Six sprung wires in a telephone jack need a part that spaces them, holds their legs and guides the plug. Heights are above the board, y is rearward from the jack's face, in mm.

- Wires: 0.5 thick, pitch 1.02. Arms rise rearward at 25 degrees to tips at y 10.9, height 5.8, and are pressed down by each plug. Legs below rise at 3 degrees and are 0.44 up at y 15.8. They must flex freely ahead of that point, and be held firmly behind it against 8 N·mm each, before their solder joints at y 19.7 and 21.7.
- Plug: 9.65 wide, its underside at height 2.5.
- Board: 11.6 wide here, with holes of 1.2 at y 6.8, 4.45 either side of the middle. A bay 6.2 wide, open at the front and ending at y 14.8, takes the legs, which lie partly below the board's top and sink further under a plug.
- Terminal blocks: shoulders at height 1.9 from y 15.3 back, feet 7.4 apart.
- Housing: 11.8 wide inside from y 1.6; 10.4 wide above height 2.7 from y 9.6, with a roof at 9.5.
- V-0 plastic; 1,000,000 a year.

The wires need thin separators at one end and a firm grip at the other. PA6 V0 does both: it fills thin teeth and can be staked. The mould is two halves parting at the underside.

The comb has slots 0.6 wide, which leaves teeth of 0.42 and 0.05 of play each side of a wire. The slots go right through, so the tips can travel down, and their sloping roofs hold the tips at rest.

Two rails, level with the plug's underside, carry the plug. Between them a lower deck, 1.7 high, covers a tunnel where the legs flex.

From y 15.8 to 18.6 a heel holds each leg in a round seat. Seats closed below couldn't be released by the two mould halves, and would leave nothing to stake. So the seats are moulded open below, 0.5 wide, between ribs 0.23 proud, which are staked over the wires until they are flush with the underside. The ribs' 2.7 mm³ is what fills the seats below the wires. The model shows the heel as moulded, before staking. The heel is 7.2 wide and 1.9 high, so it passes between the blocks' feet and their shoulders hold it down. Two 1.1 pegs locate the carrier on the board.

The model, in FreeCAD:

```python
"""Spring carrier. Rails for the plug, a deck over the springs' legs, a comb for their tips, and a heel that clamps them.

Origin: on its underside, in the plane of the housing's face. BOARD_Z, SILL_Z, BEND_Z, COMB_Z0 and COMB_Z1, and the heights
from arm_top and leg_z, count from the lower edge of that face, which is BOARD_TOP below the origin."""

from math import cos, radians, tan
import FreeCAD as App
import Part
from FreeCAD import Vector

DRAFT = 0.5
LAND = 0.4
SILL_Z = 5.4
STOP_X = 4.1
CONTACT_PITCH = 1.02
BOARD_T = 1.6
BOARD_Z = 1.3
BOARD_TOP = BOARD_Z + BOARD_T
WIRE = 0.5
SLOPE = 25
BEND_R, BEND_Y, BEND_Z = 1, 2.55, 3.65  # the return bend
LEG_SLOPE = 3  # the leg rises toward its tail
SHORT_TAIL_Y = 19.7
LONG_TAIL_Y = SHORT_TAIL_Y + 2 * CONTACT_PITCH
CARRIER_W, CARRIER_Y = 11.4, 2  # its two rails carry the plug, level with the sill
DECK_T, DECK_Y, DECK_NOSE_L, DECK_NOSE_H = 1.7, 5.4, 2, 0.7
COMB_Y, COMB_Z0, COMB_Z1, COMB_SLOTS, GUIDE_W = 9.8, 5.8, 10.3, 8, 0.6
COMB_W, COMB_END = 10, 11.6
CARRIER_END, TUNNEL_W, TUNNEL_GAP = 15.1, 5.9, 0.15  # the springs' legs flex freely under the deck
HEEL_W, HEEL_H, HEEL_END = 7.2, 1.9, 18.6  # the terminal blocks' shoulders hold it on the board
CLAMP_Y, STAKE_H = 15.8, 0.23  # from here back, ribs under the heel are staked over the springs' legs
PEG_D, PEG_L, PEG_LEAD, PEG_X, PEG_Y = 1.1, 1.4, 0.15, 4.45, 6.8  # slip into the board and locate it
SPRING_AT = {pin: ((3.5 - pin) * CONTACT_PITCH, SHORT_TAIL_Y if pin % 2 else LONG_TAIL_Y) for pin in range(1, 7)}
PEG_AT = [(-PEG_X, PEG_Y), (PEG_X, PEG_Y)]


def drafted_block(width, y0, y1, top):
    """A block on the board, centred across, with drafted sides."""
    x, y = width / 2, (y1 - y0) / 2
    inset = top * tan(radians(DRAFT))
    block = Part.makeWedge(-x, 0, -y, -y + inset, -x + inset, x, top, y, y - inset, x - inset)
    block.rotate(Vector(0, 0, 0), Vector(1, 0, 0), 90)  # a wedge narrows along y; stand it up
    return block.translated(Vector(0, (y0 + y1) / 2, 0))


def prism_across(points, width, x=0):
    """A prism along x, centred on the given x, from the (y, z) points of its profile."""
    corners = [Vector(x - width / 2, y, z) for y, z in points]
    return Part.Face(Part.makePolygon(corners + corners[:1])).extrude(Vector(width, 0, 0))


def arm_top(y):
    """The height of the upper side of a spring's arm, at rest."""
    return BEND_Z + (BEND_R + WIRE / 2) / cos(radians(SLOPE)) + (y - BEND_Y) * tan(radians(SLOPE))


def leg_z(y):
    """The height of a spring's leg, at its centre."""
    return BEND_Z - BEND_R / cos(radians(LEG_SLOPE)) + (y - BEND_Y) * tan(radians(LEG_SLOPE))


def carrier_rooms():
    """What is hollow in the spring carrier, seen from below: the legs' tunnel, the room under the teeth, and the slots."""
    roof = [(y, leg_z(y) + WIRE / 2 + TUNNEL_GAP - BOARD_TOP) for y in (CLAMP_Y, DECK_Y)]
    tunnel = prism_across([(DECK_Y, 0), (CLAMP_Y, 0), *roof], TUNNEL_W)
    rooms = [Part.makeBox(2 * STOP_X, COMB_END - COMB_Y, COMB_Z0 - BOARD_TOP, Vector(-STOP_X, COMB_Y, 0))]
    # The comb's slots go right through; the sloping roofs of the middle six hold the springs' tips down, and the outer two stay empty
    slot_roof = [(y, arm_top(y) - BOARD_TOP) for y in (COMB_END, COMB_Y)]
    for i in range(COMB_SLOTS):
        x = (i - (COMB_SLOTS - 1) / 2) * CONTACT_PITCH
        rooms.append(prism_across([(COMB_Y, 0), (COMB_END, 0), *slot_roof], GUIDE_W, x))
    return tunnel.multiFuse(rooms)


def leg_seat(x):
    """The slot for one leg in the heel, round at the top, from the leg out through the underside."""
    r = WIRE / 2
    left, right = Vector(x - r, -LAND, 0), Vector(x + r, -LAND, 0)
    low_left, low_right = Vector(x - r, -LAND, -HEEL_H), Vector(x + r, -LAND, -HEEL_H)
    profile = Part.Wire([
        Part.Arc(left, Vector(x, -LAND, r), right).toShape(),
        Part.LineSegment(right, low_right).toShape(),
        Part.LineSegment(low_right, low_left).toShape(),
        Part.LineSegment(low_left, left).toShape(),
    ])
    seat = Part.Face(profile).extrude(Vector(0, HEEL_END - CLAMP_Y + 2 * LAND, 0))
    seat.rotate(Vector(0, 0, 0), Vector(1, 0, 0), LEG_SLOPE)
    return seat.translated(Vector(0, CLAMP_Y, leg_z(CLAMP_Y) - BOARD_TOP))


def peg(x, y):
    """A locating peg under the carrier, with a lead at its tip."""
    pin = Part.makeCylinder(PEG_D / 2, PEG_L, Vector(x, y, -PEG_L))
    tip = [e for e in pin.Edges if e.CenterOfMass.z < -PEG_L + 0.01]
    return pin.makeChamfer(PEG_LEAD, tip)


rail_h = SILL_Z - BOARD_TOP
rails = drafted_block(CARRIER_W, CARRIER_Y, CARRIER_END, rail_h)
front_edge = [e for e in rails.Edges if e.CenterOfMass.z > rail_h - 0.01 and e.CenterOfMass.y < CARRIER_Y + LAND]
carrier = rails.makeChamfer(LAND, front_edge).multiFuse([
    drafted_block(COMB_W, COMB_Y, COMB_END, COMB_Z1 - BOARD_TOP),
    drafted_block(HEEL_W, COMB_END, HEEL_END, HEEL_H),
])

# The deck lies low between the rails, and its nose slopes under the pressed arms; it hides the board
carrier = carrier.cut(prism_across(
    [(0, 0), (DECK_Y, 0), (DECK_Y, DECK_T - DECK_NOSE_H), (DECK_Y + DECK_NOSE_L, DECK_T), (COMB_Y, DECK_T),
     (COMB_Y, rail_h), (0, rail_h)],
    2 * STOP_X,
))
carrier = carrier.cut(carrier_rooms())

# Each leg has a round seat in the heel, drawn as moulded: open below, between ribs that stand proud
carrier = carrier.fuse(
    Part.makeBox(HEEL_W, HEEL_END - CLAMP_Y, STAKE_H, Vector(-HEEL_W / 2, CLAMP_Y, -STAKE_H))
).removeSplitter()
for x, _ in SPRING_AT.values():
    carrier = carrier.cut(leg_seat(x))

carrier = carrier.multiFuse([peg(x, y) for x, y in PEG_AT])

result = carrier.removeSplitter()
Part.show(result)
```
